When the robot backs onto its charging dock, this panel meets it. Datum: the floor midway between the drive wheels, y rearward.

- Seat: steel plate, top at height 31.5; two M5 screws from below at x ±40, y 218.
- Two live metal strips, 80 × 12 × 3 mm, at heights 72 and 89, outer faces at y 250. Each has two M3 screws 64 mm apart, with nuts inside. They must stay insulated.
- A distance sensor looking rearward at height 47: two 16 mm cans, 26 mm apart.
- Rocker switch (cut-out 30 × 11 mm, clips on a 3 mm wall), 12 mm fuse holder and 8 mm charging socket. A hand reaches them, but the dock, 100 mm high, must not.
- Opening in the body: 101 mm wide, top at height 136. Inside, room is free from y 175.
- The robot can push against the dock with 100 N.

One is needed.

An insulating box with many cut-outs, wanted once, suits powder printing in PA12. The walls are 3 mm, as the switch's clips need. The box is open at the front and below, for nuts and leads.

The strips sit on the rear face at y 247. At height 102, just above the dock, the panel steps back 22 mm, and switch, fuse and socket lie in a row on that upper face at height 118.

The dock's 100 N acts about 49 mm above the seat and tries to tip the panel inward. Two feet run 59 mm along the plate, from y 185 to 244. Tipping about their front ends, 33 mm from the screws, pulls each screw with 100 × 49 / 33 / 2 = 74 N. The feet are 11 mm high, deep enough for M5 threaded inserts.

Behind the sensor's two bores the wall is thickened to 11 mm, so that it guides the cans.

The model, in build123d:

```python
"""Rear panel. Insulates the charging strips, and carries the rear sonar, switch, fuse and charging socket. Two long feet take the dock's push."""

from build123d import *

X, Y, Z = Vector(1, 0, 0), Vector(0, 1, 0), Vector(0, 0, 1)
DOWN = (Align.CENTER, Align.CENTER, Align.MAX)
CUT = Mode.SUBTRACT
LEFT, RIGHT = 1, -1  # the robot's own sides, as the sign of x; it faces -y
FRONT, REAR = -1, 1
CLEAR = {2.2: 2.4, 3: 3.4, 4: 4.5, 5: 5.5, 6: 6.6, 8: 9}  # ISO 273 medium clearance holes
INSERT_LENGTH = {3: 6, 4: 8, 5: 8}
PLAY = 0.3  # round the bought units: a side in the round bores, in all in the switch's cut-out
PLATE = 5
WHEEL_D = 125
AXLE_Z = WHEEL_D / 2
DROOP = 12
CARRIER_ABOVE = 33
BUSH_LONG = 49
BUMP_THICK = 3
FLOOR_Z = AXLE_Z + CARRIER_ABOVE - BUSH_LONG - DROOP - BUMP_THICK  # top of the chassis
CHASSIS_Z = FLOOR_Z - PLATE
CHASSIS_END = 19
OMNI_Y = {FRONT: -142, REAR: 228}
SONAR_X, SONAR_Y, SONAR_Z, REAR_SONAR_Z = 119, -176, 41, 47  # only the last is for this panel's sensor
SIDE_SONAR_AT = (262, 140, 72)  # for sensors elsewhere on the robot
HOLDER = (54, 24, 14)
SONAR_CAN_D = 16
SONAR_CAN_LONG = 12
SONAR_CANS = 26
REAR_PANEL, REAR_PANEL_Y, REAR_PANEL_WALL, REAR_PANEL_FOOT, REAR_SCREW_AT = (100, 62, 104), OMNI_Y[REAR] + CHASSIS_END, 3, (18, 11), (40, 218)
STRIP = (80, 12, 3)
STRIP_Z = (72, 89)
STRIP_HOLES = 64
STEP_Z, ROW_Y, ROW_Z = 102, REAR_PANEL_Y - 22, 118
SWITCH_X, SWITCH_CUT, FUSE_X, FUSE_D, JACK_X, JACK_D = -26, (30, 11), 6, 12, 32, 8


def spot(point, way, across=None):
    """A place whose z points along way. For a screw: the face that its head bears on, z toward the driver."""
    return Location(Plane(Vector(point), x_dir=across, z_dir=way))


def sunk(places, depth):
    return [p * Pos(0, 0, -depth) for p in places]


def on_back(x, y, z):
    """On an upright face that looks to the rear; x stays x, y points down."""
    return spot((x, y, z), Y, X)


SONARS = [*(spot((s * SONAR_X, SONAR_Y, SONAR_Z), -Y, X) for s in (LEFT, RIGHT)), spot((0, REAR_PANEL_Y, REAR_SONAR_Z), Y, -X),
          *(spot((s * SIDE_SONAR_AT[0], *SIDE_SONAR_AT[1:]), X * s, Y * s) for s in (LEFT, RIGHT))]
STRIPS = [on_back(0, REAR_PANEL_Y, z) for z in STRIP_Z]
REAR_SCREWS = [spot((s * REAR_SCREW_AT[0], REAR_SCREW_AT[1], CHASSIS_Z), -Z) for s in (LEFT, RIGHT)]
STRIP_SCREWS = [p * Pos(s * STRIP_HOLES / 2, 0, STRIP[2]) for p in STRIPS for s in (LEFT, RIGHT)]


def rounds(places, d, depth, start=0):
    """Cylinders that run down from each place, beginning at start below it."""
    return [Solid.make_cylinder(d / 2, depth).moved(p * Pos(0, 0, -start - depth)) for p in places]


def drill(places, d, depth, start=0, lead=0):
    """Holes in the piece that is being built, with a lead-in chamfer if asked."""
    add(rounds(places, d, depth, start), mode=CUT)
    if lead:
        add([Solid.make_cone(d / 2, d / 2 + lead, lead).moved(p) for p in sunk(places, start + lead)], mode=CUT)


def insert_holes(places, thread, start):
    drill(places, thread + 1, INSERT_LENGTH[thread] + 1.5, start)


def brick(x0, x1, y0, y1, z0, z1):
    return Solid.make_box(abs(x1 - x0), abs(y1 - y0), abs(z1 - z0), Plane((min(x0, x1), min(y0, y1), min(z0, z1))))


def slab(place, wide, high, corner, depth):
    """A block with round corners that rises from a place."""
    with BuildSketch(Plane(place)) as outline:
        RectangleRounded(wide, high, corner)
    return Solid.extrude(outline.sketch.face(), Plane(place).z_dir * depth)


def sonar_bores(face, depth):
    drill([face * Pos(s * SONAR_CANS / 2, 0) for s in (-1, 1)], SONAR_CAN_D + 2 * PLAY, depth)


(wide, deep, high), wall = REAR_PANEL, REAR_PANEL_WALL
front, top, half = REAR_PANEL_Y - deep, FLOOR_Z + high, wide / 2 - wall
with BuildPart() as panel:
    with BuildSketch(Plane.YZ) as side:
        Polygon((front, FLOOR_Z), (REAR_PANEL_Y, FLOOR_Z), (REAR_PANEL_Y, STEP_Z), (ROW_Y, STEP_Z), (ROW_Y, top), (front, top), align=None)
        fillet([v for v in side.vertices() if v.X > front + 1 and v.Y > FLOOR_Z + 1], wall)
    extrude(amount=wide / 2, both=True)
    add([brick(-half, half, 0, y - wall, 0, z - wall) for y, z in ((REAR_PANEL_Y, STEP_Z), (ROW_Y, top))], mode=CUT)
    add([brick(s * (wide / 2 - REAR_PANEL_FOOT[0]), s * half, front, REAR_PANEL_Y - wall, FLOOR_Z, FLOOR_Z + REAR_PANEL_FOOT[1]) for s in (LEFT, RIGHT)])
    add(slab(SONARS[2], *HOLDER[:2], 3, 1 - SONAR_CAN_LONG))
    sonar_bores(SONARS[2], SONAR_CAN_LONG)
    with Locations(on_back(SWITCH_X, ROW_Y, ROW_Z)):
        Box(*(size + PLAY for size in SWITCH_CUT), wall, align=DOWN, mode=CUT)
    drill([on_back(FUSE_X, ROW_Y, ROW_Z)], FUSE_D + 2 * PLAY, wall)
    drill([on_back(JACK_X, ROW_Y, ROW_Z)], JACK_D + 2 * PLAY, wall)
    drill(STRIP_SCREWS, CLEAR[3], wall, STRIP[2])
    insert_holes(REAR_SCREWS, 5, PLATE)

result = panel.part
```
